This lid, 5 million a year, shuts samples into a single-use biopsy cassette while formalin, ethanol, xylene and 60 °C wax flow through: 75 mm² open, in holes under 0.4 mm.

Measure from the body's underside at the well's centre, y rearward. It rests at z 5 in a recess 27.1 mm wide as far as y 13.45, flush at z 6. The well is 26.1 x 23.3 mm, with a 0.8 x 0.2 mm rib amid its front wall. From y -17.55 to -12.5 lies a bay 26.7 mm wide, its floor at z 0.8. Its ball sockets, 0.6 mm in radius and 0.25 mm deep, are at y -15.2, z 3.8. The lid turns past upright and resists a 10 N pull. A slot 5 mm wide (y 12.4 to 14.3) has a catch on its front wall, edge at y 12.9, z 2.2. A tab between walls 17.4 mm apart opens it with 3 to 10 N.

Five million a year means injection moulding, here in acetal, which withstands the solvents and can flex as a snap.

Four sunk panels hold 780 pores of 0.34 mm: 780 x 0.34² = 90 mm² open. Bevelled ribs feed them from a central gate, whose scar stays below the top. A skirt 1.2 mm deep enters the well; its 7 degree taper lets it swing past the front wall.

Two wings 0.7 mm thick carry the ball bumps, pressed inward by 0.07 mm a side. The front edge is rounded to 1.8 mm, so it reaches 2.2 mm from the axis. A square corner would reach 2.8 mm and hit the bay wall at 2.35 mm.

The hook is 0.75 mm thick and engages by 0.4 mm. With its barb 2.97 mm down, strain is about 1.5 x 0.75 x 0.4 / 2.97² = 5.1%. A window above the barb lets the tool form it without a slide.

The model, in build123d:

```python
"""Lid."""

from math import radians, tan
from build123d import *
from build123d.topology import SkipClean

WIDTH, HEIGHT = 28.5, 6.0           # the trade's usual size for clamps, embedding moulds and hoppers
FRONT = -24.3
WALL, DRAFT = 0.8, 1.0
LEAN = tan(radians(DRAFT))
PLAY = 0.2                          # between lid and base
ROOT_R = WALL / 2                   # inside corners
LID_T = 1.0
SEAT_Z = HEIGHT - LID_T
SIDES = (-1, 1)
PITCH = 0.76
PORE = 0.34
PORE_X, PORE_Y = 1.14, 1.3          # the lid's pores nearest the middle
PORE_DRAFT, VENT_DRAFT = 0.5, 3
LID_PORES = (15, 13)                # in each of four fields
MESH_T, MESH_STEP = WALL, 0.1       # each field is a full wall deep and lies a step above the underside
MESH_TOP = MESH_STEP + MESH_T
RIB_FOOT, RIB_TOP, BOSS_D, BOSS_DRAFT = 1.5, 0.85, 2.0, 10
VENT_PITCH, VENT_Y = 2 * PITCH, -13.1
VENT_W = 0.85
LID_VENTS = 16
VENT_ROW_W = (LID_VENTS - 1) * VENT_PITCH + VENT_W
DIMPLE_D, DIMPLE_H = 1.7, 0.4       # sinks the gate; a dome stands behind it
GATE_SUNK = 0.3                     # the gate tears off this far below the face
LID_GATE_D = 0.7
MARK_D, PIN_D, MARK_H = 2.4, 1.1, 0.1       # marks of the large and the small ejector pins
TAB_MARK = (5.0, 14.7)
RIB_MARK_R = 8.5                    # four pins on the cross
NECK_MARK = (11.5, -12.3)           # pins beside the wings
RIM_T = 0.7
REBATE_W = WIDTH - 2 * RIM_T
WELL_W, WELL_L = 26.1, 23.3
WELL_R = 0.5
POST_W, POST_T = 0.8, 0.2           # rib up the middle of the partition
BAY_FRONT = -17.55
REAR_SLOT_Y = 12.4
RIM_PLAY = 0.15                     # a side
LID_W, LID_REAR = REBATE_W - 2 * RIM_PLAY, 13.0
NECK_W, NECK_Y = 26.3, -11.9
TAB_W, TAB_REAR, TAB_R = 16.6, 16.3, 0.9
PANEL_W, PANEL_L, PANEL_SUNK, PANEL_DRAFT = 24.7, 22.6, 0.4, 10
PANEL_Z = HEIGHT - PANEL_SUNK
CROSS_Z = PANEL_Z - MESH_TOP        # the underside of the lid's cross
VENT_PANEL_Y = -12.75
VENT_Z = PANEL_Z - WALL             # the vents' bars stand 0.2 below the plate, so that they fill
SKIRT_W, SKIRT_L = WELL_W - 2 * PLAY, WELL_L - 2 * PLAY
SKIRT_T, SKIRT_H = WALL, 1.2
SKIRT_DRAFT = 7                     # leads it into the well and lets it swing past the partition
WINDOW_W, WINDOW_FRONT, WINDOW_REAR = 4.0, 11.7, 13.05     # it lies over the rear wall, clear of the well
PIVOT_Y, PIVOT_Z = -15.2, 3.8
CURL_R, CURL_DROOP = 1.8, 20
WING_T, WING_L, WING_Z, WING_R = 0.7, 3.1, 2.4, 1.4     # with the neck, the wings are the hinge's spring
FLANK_ANGLE, FLANK_R = 4, 0.8
BAY_W = NECK_W + 2 * PLAY
BUMP_R, SOCKET_H = 0.6, 0.25        # ball seats, as deep as will strip off the core
BUMP_PRESS = 0.07                   # a side, for friction; the seats keep the lid without it
SOCKET_FLOOR = BAY_W / 2 - (SEAT_Z - PIVOT_Z) * LEAN + SOCKET_H
HOOK_T, HOOK_TIP_W = 0.75, 3.0
HOOK_Z = 1.6
HEEL, HEEL_H = 0.25, 1.2            # a bevel behind its tip lets it swing clear of the slot's rear wall
BEAD, BEAD_Z = 0.5, 2.2             # the catch
ENGAGE, BARB_LAND, LATCH_PLAY = 0.4, 0.15, 0.1
LEAD_IN = tan(radians(27))          # the bead's ramp and the barb's underside
BACK = tan(radians(10))             # the faces that hold lie within the angle of friction
BEAD_Y = REAR_SLOT_Y + BEAD
BARB_Y, BARB_Z = BEAD_Y - ENGAGE, BEAD_Z - LATCH_PLAY - ENGAGE * BACK
SHANK_Y = WINDOW_REAR - (SEAT_Z - BARB_Z) * LEAN
BARB_ROOT_Z = BARB_Z + (SHANK_Y - BARB_Y) * BACK


def strip(width, y0, y1, x=0, mode=Mode.ADD):
    """Sketches a rectangle about x that runs from y0 to y1."""
    with Locations((x, (y0 + y1) / 2)):
        Rectangle(width, y1 - y0, mode=mode)


def mirrored(places):
    """The places on the right, and their images on the left."""
    return sorted({(side * x, other) for x, other in places for side in SIDES})


def tapered(sketch, z0, z1, angle=DRAFT):
    """The sketch drawn from the level z0 to z1, narrowing on its way by the angle."""
    start = Plane.XY.offset(z0)
    with BuildPart() as prisms:
        for face in sketch.faces():
            with BuildPart() as prism:
                extrude(start * face, amount=z1 - z0, dir=(0, 0, 1))
                draft(prism.faces().filter_by(Plane.XY, reverse=True), start, angle if z1 > z0 else -angle)
    return prisms.part


def slab(width, y0, y1, z0, z1, angle=DRAFT):
    """A tapered block about x = 0 that runs from y0 to y1."""
    with BuildSketch() as plan:
        strip(width, y0, y1)
    return tapered(plan.sketch, z0, z1, angle)


def marks(diameter, places, z, way):
    """The prints of ejector pins that press up (1) or down (-1) into the level z."""
    with BuildSketch() as pins, Locations(*places):
        Circle(diameter / 2)
    return tapered(pins.sketch, z, z + way * MARK_H)


def fields(width, length):
    """The four fields that the cross leaves of a rectangle."""
    with BuildSketch() as four:
        Rectangle(width, length)
        Rectangle(RIB_FOOT, length, mode=Mode.SUBTRACT)
        Rectangle(width, RIB_FOOT, mode=Mode.SUBTRACT)
    return four.sketch


def cut_pores(columns, rows, pitch, narrow_z, wide_z):
    """Cuts four fields of square, tapered pores."""
    pore = slab(PORE, -PORE / 2, PORE / 2, narrow_z, wide_z, -PORE_DRAFT)
    apart = (2 * PORE_X + (columns - 1) * PITCH, 2 * PORE_Y + (rows - 1) * PITCH)
    with SkipClean(), GridLocations(*apart, 2, 2), GridLocations(pitch, pitch, columns, rows):
        add(pore, mode=Mode.SUBTRACT)


def vents(count, front, width):
    """A row of slots, cut short by the middle rib and by the walls."""
    with BuildSketch() as row:
        with Locations((0, (front + VENT_Y) / 2)), GridLocations(VENT_PITCH, 0, count, 1):
            Rectangle(VENT_W, VENT_Y - front)
        strip(RIB_FOOT, front, VENT_Y, mode=Mode.SUBTRACT)
        strip(width, front, VENT_Y, mode=Mode.INTERSECT)
    return row.sketch


def cross(foot, top, top_w, width, front, rear):
    """Two bevelled ribs, and the boss where they meet."""
    section = [(-RIB_FOOT / 2, foot), (RIB_FOOT / 2, foot), (top_w / 2, top), (-top_w / 2, top)]
    with BuildSketch() as boss:
        Circle(BOSS_D / 2)
    with BuildPart() as ribs:
        for plane, length in ((Plane.XZ.offset(-rear), rear - front), (Plane.YZ.offset(-width / 2), width)):
            with BuildSketch(plane):
                Polygon(*section, align=None)
            extrude(amount=length)
        add(tapered(boss.sketch, top, foot, -BOSS_DRAFT))
    return ribs.part


def dome(z, way, gate_d=0):
    """A dome that stands up (1) or down (-1) from the level z; as a dimple it spares the gate's scar on its floor."""
    radius = (DIMPLE_D ** 2 / 4 + DIMPLE_H ** 2) / (2 * DIMPLE_H)
    with BuildPart() as cap:
        with Locations((0, 0, z + way * (DIMPLE_H - radius))):
            Sphere(radius)
        split(bisect_by=Plane.XY.offset(z), keep=Keep.TOP if way > 0 else Keep.BOTTOM)
        if gate_d:
            with BuildSketch(mode=Mode.PRIVATE) as gate:
                Circle(gate_d / 2)
            add(tapered(gate.sketch, z + way * GATE_SUNK, z + way * WALL, -BOSS_DRAFT), mode=Mode.SUBTRACT)
    return cap.part


def pivots(tip):
    """Two half balls on the hinge axis that reach outward as far as tip."""
    with BuildPart() as balls:
        with Locations((tip - BUMP_R, PIVOT_Y, PIVOT_Z)):
            Sphere(BUMP_R, arc_size1=0, rotation=(0, 90, 0), align=None)
        mirror(about=Plane.YZ)
    return balls.part


def lid_profile():
    """The lid seen from the side: the plate, its curled front edge and a wing."""
    front, flank = PIVOT_Y - CURL_R, PIVOT_Y - CURL_R + WING_L
    corners = [((front, HEIGHT), CURL_R), ((front - (HEIGHT - WING_Z) * LEAN, WING_Z), WING_R),
               ((flank - (SEAT_Z - WING_Z) * tan(radians(FLANK_ANGLE)), WING_Z), WING_R), ((flank, SEAT_Z), FLANK_R)]
    with BuildSketch(Plane.YZ) as side:
        Polygon(*[place for place, _ in corners], (TAB_REAR, SEAT_Z), (TAB_REAR, HEIGHT), align=None)
        for place, radius in corners:
            fillet(side.vertices().sort_by_distance(place)[0], radius)
    return side.sketch


def wing_gap():
    """The room between the wings, rounded at their roots; its ceiling falls under the curl."""
    with BuildPart() as gap:
        with BuildSketch(Plane.YZ):
            Polygon((NECK_Y, 0), (NECK_Y, SEAT_Z), (PIVOT_Y, SEAT_Z),
                    (FRONT, SEAT_Z - (PIVOT_Y - FRONT) * tan(radians(CURL_DROOP))), (FRONT, 0), align=None)
        extrude(amount=NECK_W / 2 - WING_T, both=True)
        draft(gap.faces().filter_by(Axis.X), Plane.XY.offset(PIVOT_Z), DRAFT)
        fillet(gap.edges().filter_by(Axis.X, reverse=True), ROOT_R)
    return gap.part


def hook_taper():
    """The hook's width, which narrows toward its tip."""
    with BuildPart() as taper:
        with BuildSketch(Plane.XZ):
            Polygon((-HOOK_TIP_W / 2, HOOK_Z), (HOOK_TIP_W / 2, HOOK_Z), (WINDOW_W / 2, SEAT_Z),
                    (-WINDOW_W / 2, SEAT_Z), align=None)
        extrude(amount=-TAB_REAR)
    return taper.part


with BuildSketch() as plan:
    strip(LID_W, NECK_Y, LID_REAR)
    strip(NECK_W, BAY_FRONT, NECK_Y)
    strip(TAB_W, LID_REAR, TAB_REAR)
    fillet(plan.vertices().group_by(Axis.Y)[-1], TAB_R)
with BuildSketch() as skirt:
    RectangleRounded(SKIRT_W, SKIRT_L, WELL_R - PLAY)
    strip(POST_W + 2 * PLAY, -SKIRT_L / 2, POST_T - SKIRT_L / 2, mode=Mode.SUBTRACT)
inside_w, inside_l = SKIRT_W - 2 * SKIRT_T, SKIRT_L - 2 * SKIRT_T
with BuildSketch() as inside:
    Rectangle(inside_w, inside_l)
    strip(RIB_FOOT, -inside_l / 2, POST_T - inside_l / 2, mode=Mode.SUBTRACT)

with BuildPart() as lid:
    # Plate with its curled front edge and the lift tab, wings and bumps
    extrude(lid_profile(), amount=WIDTH / 2, both=True)
    add(tapered(plan.sketch, PIVOT_Z, HEIGHT) + tapered(plan.sketch, PIVOT_Z, 0), mode=Mode.INTERSECT)
    add(wing_gap(), mode=Mode.SUBTRACT)
    add(pivots(SOCKET_FLOOR + BUMP_PRESS))

    # Skirt that enters the well, stepped round the partition's rib
    add(tapered(skirt.sketch, SEAT_Z, SEAT_Z - SKIRT_H, SKIRT_DRAFT))
    add(tapered(inside.sketch, CROSS_Z, SEAT_Z - SKIRT_H, -DRAFT), mode=Mode.SUBTRACT)

    # Hook; its barb is moulded through the window
    add(slab(WINDOW_W, WINDOW_FRONT, WINDOW_REAR, SEAT_Z, HEIGHT, -DRAFT), mode=Mode.SUBTRACT)
    with BuildPart():
        chin_z = BARB_Z - BARB_LAND
        tip_y = BARB_Y + (chin_z - HOOK_Z) * LEAD_IN
        with BuildSketch(Plane.YZ):
            Polygon((WINDOW_REAR, SEAT_Z), (SHANK_Y, BARB_ROOT_Z), (BARB_Y, BARB_Z),
                    (BARB_Y + BARB_LAND * LEAN, chin_z), (tip_y, HOOK_Z), (SHANK_Y + HOOK_T - HEEL, HOOK_Z),
                    (SHANK_Y + HOOK_T, HOOK_Z + HEEL_H), (WINDOW_REAR + HOOK_T, SEAT_Z), align=None)
        extrude(amount=WINDOW_W / 2, both=True)
        add(hook_taper(), mode=Mode.INTERSECT)

    # Sunk panels, vents, cross and gate
    add(slab(PANEL_W, -PANEL_L / 2, PANEL_L / 2, HEIGHT, PANEL_Z, PANEL_DRAFT), mode=Mode.SUBTRACT)
    add(slab(PANEL_W, PIVOT_Y, VENT_PANEL_Y, HEIGHT, PANEL_Z, VENT_DRAFT), mode=Mode.SUBTRACT)
    add(slab(VENT_ROW_W + 2 * PLAY, PIVOT_Y - WALL, VENT_Y + PLAY, SEAT_Z, VENT_Z, PANEL_DRAFT))
    add(tapered(vents(LID_VENTS, PIVOT_Y, PANEL_W), HEIGHT, VENT_Z, VENT_DRAFT), mode=Mode.SUBTRACT)
    add(cross(PANEL_Z, HEIGHT, RIB_TOP, PANEL_W, PIVOT_Y, PANEL_L / 2))
    add(dome(HEIGHT, -1, LID_GATE_D), mode=Mode.SUBTRACT)
    add(dome(CROSS_Z, -1))

    # Ejector marks under the tab, the cross and the neck
    add(marks(MARK_D, mirrored([TAB_MARK]), SEAT_Z, 1), mode=Mode.SUBTRACT)
    add(marks(PIN_D, PolarLocations(RIB_MARK_R, 4), CROSS_Z, 1), mode=Mode.SUBTRACT)
    add(marks(PIN_D, mirrored([NECK_MARK]), SEAT_Z, 1), mode=Mode.SUBTRACT)

    # Mesh
    add(tapered(fields(inside_w, inside_l), CROSS_Z, CROSS_Z + MESH_STEP), mode=Mode.SUBTRACT)
    cut_pores(*LID_PORES, PITCH, PANEL_Z, CROSS_Z)

result = lid.part
```
